In the palm of a prosthetic hand, a gearmotor's shaft carries a clutch and a pinion, and its far end needs a support. Measure from the end face of the clutch's flange, away from the motor.

- Journal: steel, 3 mm, starting at the flange.
- The clutch is fitted through a 12.3 mm passage in the nylon palm body, round the same axis. The support closes this passage and has to come out again for service. The nylon round it can be machined to suit.
- One M2 insert, 9.5 mm from the axis, takes an M2 × 6 cap screw.
- The wrist disc lies beyond, at a slant: 2.5 mm away at the nearest edge of the passage and 4.1 mm at the screw.
- Load: about 50 N sideways from the gear, at under 40 rpm.
- 60 a year.

The wrist disc leaves room for a plate and little more, so this is a flat bronze cap 2.2 mm thick that is bearing and lid in one. On the 3 mm journal, 50 N give 50 / (3 × 2.2) = 7.6 MPa, which bronze bears easily at this speed.

The round part is 13 mm across, larger than the passage, and centres the cap in a machined seat. Rim and bore are cut in one set-up, so the journal ends up where the seat puts it. The screw therefore only has to hold, and one is enough. It sits on a rounded ear 6.4 mm wide.

The screw's head would hit the wrist disc if it lay on the surface: 2.2 + 2 mm, plus the running gap, is more than 4.1 mm. It is sunk 0.8 mm, which leaves 1.4 mm of bronze under it. The bore is 3.03 mm for a running fit.

The part in CadQuery (millimetres):

```python
"""Foot bearing. z = 0 is the face toward the clutch, a running gap of 0.1 mm beyond its flange; z points away from the motor."""

import cadquery as cq

RUN = 0.03
SHAFT_D = 3
FOOT_BEARING_D = 13
FOOT_BEARING_T = 2.2
FOOT_EAR_R, FOOT_EAR_ANGLE, FOOT_EAR_W, FOOT_SEAT = 9.5, 125, 6.4, 1.4


def foot_bearing_blank():
    """The round part centres it; the ear takes its screw."""
    ear = (
        cq.Workplane("XY")
        .center(FOOT_EAR_R / 2, 0)
        .slot2D(FOOT_EAR_R + FOOT_EAR_W, FOOT_EAR_W)
        .extrude(FOOT_BEARING_T)
    )
    return (
        cq.Workplane("XY")
        .circle(FOOT_BEARING_D / 2)
        .extrude(FOOT_BEARING_T)
        .union(ear)
        .edges("|Z")
        .edges("<X")
        .fillet(2.7)
    )


# The ear is drawn along +x, then turned to its angle.
cap = (
    foot_bearing_blank()
    .faces(">Z")
    .workplane(origin=(0, 0, 0))
    .pushPoints([(0, 0)])
    .hole(SHAFT_D + RUN)
    .faces(">Z")
    .workplane(origin=(0, 0, 0))
    .pushPoints([(FOOT_EAR_R, 0)])
    .cboreHole(2.4, 4.4, FOOT_BEARING_T - FOOT_SEAT)
    .rotate((0, 0, 0), (0, 0, 1), FOOT_EAR_ANGLE)
)

result = cap
```
